Between a slewing bearing and a large gear that turns the glass, this part centres one on the other and holds a rotary vacuum union on the axis. The bearing's inner ring and the gear both have 90 mm bores. Twelve M8 screws on a 112 mm circle pass from the gear into the inner ring. The bearing's fixed outer ring begins at 148 mm diameter, level with the inner one, and the gear must clear it by at least 5 mm. The union has a 30 mm threaded neck, a 38 mm shoulder on the bearing side and a nut 36 mm across flats on the gear side. The glass and its frame are bolted to the gear: 600 kg and about 60 kg, with their centre of mass about 0.2 m in front of the bearing. A pinion drives the gear on a pitch diameter of 340 mm, with a peak torque of 950 N m. The joint works outdoors, with 60 built a year.

One turned disc does all three jobs. A spigot on each side, 89.95 mm in diameter and 5 mm high, enters the two 90 mm bores with 0.05 mm of play. The gear then runs true to the bearing without depending on the screws.

The flange between them is 8 mm thick, which is the gap between gear and fixed ring. At 135.5 mm in diameter it stays on the inner ring and leaves 6 mm to the outer one.

The gear hands its torque straight to the frame, and the inner ring turns freely, so this joint carries only forces and the overhang. The weight is 660 x 9.81 = 6.5 kN and the tooth force 950 / (0.17 x cos 20°) = 5.9 kN. If both pull the same way, each screw's joint carries 12.4 / 12 = 1.03 kN by friction, which needs 6.9 kN of preload at a friction of 0.15. The overhang, 6.5 x 0.2 = 1.3 kN m, takes up to 2 x 1.3 / (12 x 0.056) = 3.9 kN from one screw's clamping. Together that is about 11 kN; an M8 of grade 8.8 gives about 16 kN. The holes are 9 mm.

The union's neck passes a 30.5 mm bore. A 60 mm well on the gear side gives a socket room round the nut and leaves a 13 mm floor to clamp. S355 is strong enough. The second spigot is turned from soft jaws on the rim, to keep both in line, and the part is zinc plated.

CAD program (build123d, mm):

```python
"""Gear spacer."""

import math
from build123d import *

CLEAR = {3: 3.4, 4: 4.5, 5: 5.5, 6: 6.6, 8: 9, 10: 11, 12: 13.5}  # clearance holes, ISO 273
RING_SCREWS = 12
SEAT_PLAY = 0.05
SPACER_T = 8
SPIGOT = 5
SPACER_WELL = 60
HEAD_BEARING = dict(bore=90, outside=210, width=25, pitch=147.5, roller=10, inner_pcd=112, outer_pcd=187, screw=8, head=14, sink=8.6)
UNION_NOSE = 30


def outline(*corners, mode=Mode.ADD):
    """Adds a closed outline to the sketch. A corner is (x, y), (x, y, r) with a fillet, or (x, y, r, "eye") for an arc round a centre."""
    if sum(a[0] * b[1] - a[1] * b[0] for a, b in zip(corners, corners[1:] + corners[:1])) < 0:
        corners = corners[::-1]
    rounds = []
    for before, c, after in zip(corners[-1:] + corners[:-1], corners, corners[1:] + corners[:1]):
        here = Vector(c[0], c[1])
        if len(c) == 3:
            a, b = (Vector(before[0], before[1]) - here).normalized(), (Vector(after[0], after[1]) - here).normalized()
            rounds.append((here + (a + b).normalized() * (c[2] / math.sin(math.radians(a.get_angle(b)) / 2)), math.copysign(c[2], b.cross(a).Z)))
        else:
            rounds.append((here, c[2] if len(c) == 4 else 0))
    runs = []
    for (p, rp), (q, rq) in zip(rounds, rounds[1:] + rounds[:1]):
        heading = math.atan2(q.Y - p.Y, q.X - p.X) - math.asin((rq - rp) / (q - p).length)
        out = Vector(math.sin(heading), -math.cos(heading))
        runs.append((p + out * rp, q + out * rq, Vector(-out.Y, out.X)))
    edges = []
    for (start, end, way), (following, _, _) in zip(runs, runs[1:] + runs[:1]):
        edges.append(Edge.make_line(start, end))
        if (following - end).length > 1e-6:
            edges.append(Edge.make_tangent_arc(end, way, following))
    add(Face(Wire(edges)), mode=mode)


def circle_of(pcd, count, start=0, centre=(0, 0)):
    turns = [math.radians(start + 360 * k / count) for k in range(count)]
    return [(centre[0] + pcd / 2 * math.cos(t), centre[1] + pcd / 2 * math.sin(t)) for t in turns]


def at(point, way, across=None):
    """A place whose z axis points that way."""
    return Location(Plane(origin=point, x_dir=across, z_dir=way))


def drill(d, depth, way, *points):
    """Holes from these points, against the way that the face looks."""
    with Locations(*[at(p, way) for p in points]):
        Cylinder(d / 2, depth, align=(Align.CENTER, Align.CENTER, Align.MAX), mode=Mode.SUBTRACT)


Z = Vector(0, 0, 1)

r, spigot, well, bore = (HEAD_BEARING["pitch"] - HEAD_BEARING["roller"]) / 2 - 1, (HEAD_BEARING["bore"] - SEAT_PLAY) / 2, SPACER_WELL / 2, (UNION_NOSE + 0.5) / 2
back, front = -SPACER_T - SPIGOT, SPIGOT
with BuildPart() as spacer:
    with BuildSketch(Plane.XZ):
        outline((bore, back), (spigot - 1, back), (spigot, back + 1), (spigot, -SPACER_T), (r, -SPACER_T), (r, 0), (spigot, 0), (spigot, front - 1), (spigot - 1, front),
                (well, front), (well, 0), (bore, 0))
    revolve(axis=Axis.Z)
    drill(CLEAR[8], SPACER_T, Z, *[(x, y, 0) for x, y in circle_of(HEAD_BEARING["inner_pcd"], RING_SCREWS)])

result = spacer.part
```
